In a four-jaw air gripper this piece carries the piston's thrust, up to 880 N forward and 800 N back, to four jaws 90° apart, moving 6 mm forward to open each by 4 mm; one jaw may at times take the whole load. Heights are from the housing's rear face with the jaws closed, in mm: a piston with a 12 bore seats at 13.5 and is held by an M5 screw reaching to 22.8; a urethane bumper with an 11.5 bore, stretched onto the rod, stands 0.5 proud of the piston and ends the stroke at the wall; a wall from 24 to 31.3 has a 12 bore and an 11.8×1.8 O-ring in a 15.1 groove; beyond it is a 25 pocket, closed by a cover at 43.72; wall and pocket bores are given as machined, and hard anodising then narrows each by 0.025. The jaws' T-hooks stand from 34 to 43, 7 wide and 2.64 thick on 2.4 webs with 0.76 fillets, and their inclined faces pass radius 4.8 at height 37.2, leaning out 34° toward the rear; it runs greased, indoors, 1,200 a year.

Rod and head are one piece, so no joint lies between the seal and the jaws. The jaws' hooks slide under load in the tracks, which calls for hardened 420 stainless. It is turned, the tracks are slotted and broached while soft, and rod and head are ground after vacuum hardening.

The head is 5.5 mm high. It starts 0.4 mm above the pocket's floor and ends its stroke 0.5 mm below the cover; were the bumper flattened flush with the piston, only 0.02 mm would be left, by nominal sizes. Head and rod measure 24.93 and 11.93 mm, the same 0.07 mm of play in both bores as machined and 0.045 mm once these are anodised, so that they share a side load.

Each track is 8.5 mm wide for a 7 mm hook. The spare 0.75 mm a side makes room for 0.75 mm root fillets, where the lips bend. The 4.3 mm throat clears web and fillets, and the 2.7 mm depth leaves 0.06 mm of play.

Measured radially, the lips thin from about 4 mm at the front to under 1 mm at the rear. When closed, the hooks bear on the thicker front part.

The model, in build123d:

```python
"""Wedge. z runs from the rod's end to the head's front face."""

import math
from build123d import *

EDGE = 0.3
JAWS = 4
LEAD_IN = 0.5  # radial, more than any seal stands out of its groove
ROD_LEAD = 1.2
ROD_BORE = 12
POCKET_D = 25
WEDGE_ANGLE = 34  # from the axis
WEDGE_PLAY = 0.07  # as machined; alike at head and rod, which share a side load
WEDGE_D = POCKET_D - WEDGE_PLAY
WEDGE_HEIGHT = 5.5  # stays off the cover even with the bumper flattened
ROD_D = ROD_BORE - WEDGE_PLAY
ROD_LENGTH = 18.2
ROD_RELIEF_D, ROD_RELIEF_WIDTH = 11.4, 1.1  # run-out for the grinding wheel
ROD_THREAD, ROD_THREAD_DEPTH, ROD_DRILL_DEPTH = 5, 11, 13.5
TRACK_R = 4.8  # where a track's floor leaves the wedge's front face
TRACK_WIDTH, TRACK_DEPTH, TRACK_THROAT = 8.5, 2.7, 4.3
TRACK_FILLET = 0.75  # at the lips' roots and the floor's corners, outside the hook's width
WEDGE_LENGTH = ROD_LENGTH + WEDGE_HEIGHT
PITCH = {3: 0.5, 4: 0.7, 5: 0.8, 6: 1}
DRILL_POINT = 140
MOUTH = 0.2
STANDING = (Align.CENTER, Align.MIN)
JAW_ANGLES = [360 / JAWS * k for k in range(JAWS)]


def polar(radius, angle):
    return radius * math.cos(math.radians(angle)), radius * math.sin(math.radians(angle))


def point_length(d):
    return d / 2 / math.tan(math.radians(DRILL_POINT / 2))


def track_plane(x, z):
    """Square to a wedge track whose floor passes through (x, z): its y points out of the floor."""
    along, across = polar(1, WEDGE_ANGLE)
    return Plane((x, 0, z), x_dir=(0, -1, 0), z_dir=(-across, 0, along))


def tapped_hole(d, thread_depth, drill_depth):
    """A countersunk, drilled and tapped blind hole below z = 0."""
    core = d - PITCH[d]
    with BuildPart(mode=Mode.PRIVATE) as hole:
        with BuildSketch(Plane.XZ):
            Polygon((0, 0), (0, -drill_depth - point_length(core)), (core / 2, -drill_depth), (core / 2, -thread_depth),
                    (d / 2, -thread_depth), (d / 2, -MOUTH), (d / 2 + MOUTH, 0), align=None)
        revolve(axis=Axis.Z)
    return hole.part


def track_section():
    """A T-track, its floor on y = 0."""
    with BuildSketch(mode=Mode.PRIVATE) as section:
        RectangleRounded(TRACK_WIDTH, TRACK_DEPTH, TRACK_FILLET, align=STANDING)
        Rectangle(TRACK_THROAT, WEDGE_D / 2, align=STANDING)
    return section.sketch


section = track_section()
bolt_hole = tapped_hole(ROD_THREAD, ROD_THREAD_DEPTH, ROD_DRILL_DEPTH)
relief_z = ROD_LENGTH - ROD_RELIEF_WIDTH
with BuildPart() as wedge:
    with BuildSketch(Plane.XZ):
        Polygon((0, 0), (ROD_D / 2 - LEAD_IN, 0), (ROD_D / 2, ROD_LEAD), (ROD_D / 2, relief_z),
                (ROD_RELIEF_D / 2, relief_z), (ROD_RELIEF_D / 2, ROD_LENGTH), (WEDGE_D / 2 - EDGE, ROD_LENGTH),
                (WEDGE_D / 2, ROD_LENGTH + EDGE), (WEDGE_D / 2, WEDGE_LENGTH - EDGE), (WEDGE_D / 2 - EDGE, WEDGE_LENGTH),
                (0, WEDGE_LENGTH), align=None)
    revolve(axis=Axis.Z)
    add(bolt_hole, rotation=(180, 0, 0), mode=Mode.SUBTRACT)

    # Four T-tracks that converge toward the front
    for angle in JAW_ANGLES:
        with BuildSketch(Rot(0, 0, angle) * track_plane(TRACK_R, WEDGE_LENGTH).location):
            add(section)
        extrude(amount=WEDGE_D, both=True, mode=Mode.SUBTRACT)

result = wedge.part
```
